At the front of a low indoor carrier, two lengthwise ribs need closing off, and the operator has to reach the controls behind. Heights are from the floor, y from the centreline.

The ribs' inner faces are at y ±114.5. The floor plate's top is at 37.7, with slots 30.6 x 10.1 at y ±60. A top plate lies with its underside at 105.2.

The control panel stands 16 mm behind this part. Its switch, socket, fuses and buttons fill y −76 to 40 and heights 52 to 94. A loudspeaker behind has two cones, 28 across, at y 63 and 95, height 80; one must stay open. A 3 mm sensor lead from the bumper comes through at y −86, height 45, in a grommet for a 6 mm hole.

There is no working load beyond holding the ribs square. We build 300 a year.

The part has to join two ribs and stay open in the middle, so it is a frame: one laser-cut S235 plate, 9.53 thick, welded to ribs and floor. It fills the 229 between the ribs and ends at 105.2 under the top plate. Two tabs at y ±60 drop into the floor slots and set its place before welding.

The window is 156 x 48, centred at height 72, with corners of radius 5. It spans y ±78 and heights 48 to 96, which clears every control and leaves the inner speaker cone open. About 10 of plate remains below the window, 9 above and 36 at each side. With no working load, those strips only have to hold the ribs apart.

The lead's 6 mm hole lies in the wide left side, 7 clear of the window. All openings are cut with the outline, so nothing is machined afterwards.

The model, in CadQuery:

```python
"""Nose plate."""

import cadquery as cq

T_DECK = 4.76
T_RIB = 9.53
T_FLOOR = 12.7
GROUND = 25
BUMPER_LEAD = (86, 45, 6)
FLOOR_TOP = GROUND + T_FLOOR
RIB_Y = 114.5
NOSE_TOP = 110
TAB_L = 30
TAB_H = 10
END_TAB_Y = 60
NOSE_WINDOW = (156, 48, 5)
NOSE_WINDOW_Z = 72


def tabbed(centres):
    """The lower edge of an upright plate, with its tabs."""
    return [p for c in centres for p in ((c - TAB_L / 2, FLOOR_TOP), (c - TAB_L / 2, FLOOR_TOP - TAB_H), (c + TAB_L / 2, FLOOR_TOP - TAB_H), (c + TAB_L / 2, FLOOR_TOP))]


def end_wall(top):
    points = [(-RIB_Y, FLOOR_TOP), *tabbed([-END_TAB_Y, END_TAB_Y]), (RIB_Y, FLOOR_TOP), (RIB_Y, top), (-RIB_Y, top)]
    return cq.Workplane("YZ").polyline(points).close()


window = (
    cq.Workplane("XY")
    .box(2 * T_RIB, NOSE_WINDOW[0], NOSE_WINDOW[1])
    .edges("|X")
    .fillet(NOSE_WINDOW[2])
    .translate((0, 0, NOSE_WINDOW_Z))
)

bumper_lead = (
    cq.Workplane("YZ")
    .center(-BUMPER_LEAD[0], BUMPER_LEAD[1])
    .circle(BUMPER_LEAD[2] / 2)
    .extrude(T_RIB, both=True)
)

wall = end_wall(NOSE_TOP - T_DECK).extrude(T_RIB / 2, both=True).cut(window).cut(bumper_lead)

result = wall
```
